We want a valve's shaft to work two small lever switches, one when shut and one when open. Heights count from the housing's front face, the rest from the shaft's axis.

The 10 mm shaft ends at −0.5 in a 15 mm round opening. Its end is a tongue, 8 thick and 3.5 long, lying level when the valve is shut, with an M5 thread in the middle. Opening turns it 90° clockwise, seen from the front.

The levers hinge 10.9 to the right and left, 4.6 above the axis. They hang down 16 long, leaning 12.5° toward the shaft, and are 3.6 wide, centred at height 5.5. The right one signals shut. Each should be pressed about 9° of its 10.5° at its own end, and neither in mid travel. Forces are a few newtons, indoors. A cover closes the space at 17.5. 300 a year.

One lobe can serve both switches if it points 45° down to the right when shut and 45° down to the left when open. Halfway it hangs straight down, between the levers. So the slot for the shaft's tongue is cut at 45° to the lobe.

Loads are tiny, so milled aluminium will do. The lobe reaches 12.4 from the axis, with its tip corners rounded to 1 so the levers slide. It is 4 thick and starts 3 above the housing's face, level with the levers. The round body is 14 across, which passes the 15 opening and clears a resting lever by 2.5.

The slot is 8.05 wide and 3 deep. The tongue is longer, so the M5 screw clamps the cam firmly on its end.

The model, in FreeCAD:

```python
"""Cam. Z counts outward from its inner end, which sits 3.5 behind the housing's front face; the lobe is drawn along +X."""

import FreeCAD as App
import Part
from FreeCAD import Vector
from math import cos, radians, sin

PLAY = 0.05
CLEAR = {2.5: 2.9, 3: 3.4, 4: 4.5, 5: 5.2, 6: 6.6}
FLATS = 8
SWING = 90
CAM_D, CAM_REACH, CAM_TIP, CAM_CORNER, CAM_FLANK, CAM_T, CAM_L = 14, 12.4, 4.2, 1, 24, 4, 10.5
CAM_SLOT = 3  # depth of the slot for the shaft's tongue

x, y = CAM_D / 2 * sin(radians(CAM_FLANK)), CAM_D / 2 * cos(radians(CAM_FLANK))
start, end = Vector(x, -y, CAM_L), Vector(x, y, CAM_L)
flanks = Part.makePolygon([
    start,
    Vector(CAM_REACH, -CAM_TIP / 2, CAM_L),
    Vector(CAM_REACH, CAM_TIP / 2, CAM_L),
    end,
])
back = Part.Arc(end, Vector(-CAM_D / 2, 0, CAM_L), start).toShape()
lobe = Part.Face(Part.Wire(flanks.Edges + [back])).extrude(Vector(0, 0, -CAM_T))
corners = [e for e in lobe.Edges
           if e.CenterOfMass.x > CAM_REACH - 0.01 and e.BoundBox.ZLength > CAM_T / 2]
lobe = lobe.makeFillet(CAM_CORNER, corners)

cam = lobe.fuse(Part.makeCylinder(CAM_D / 2, CAM_L)).removeSplitter()

width = FLATS + PLAY
slot = Part.makeBox(2 * CAM_D, width, CAM_SLOT, Vector(-CAM_D, -width / 2, 0))
slot.rotate(Vector(0, 0, 0), Vector(0, 0, 1), SWING / 2)
cam = cam.cut(slot)
cam = cam.cut(Part.makeCylinder(CLEAR[5] / 2, CAM_L + 2, Vector(0, 0, -1)))

result = cam
Part.show(result)
```
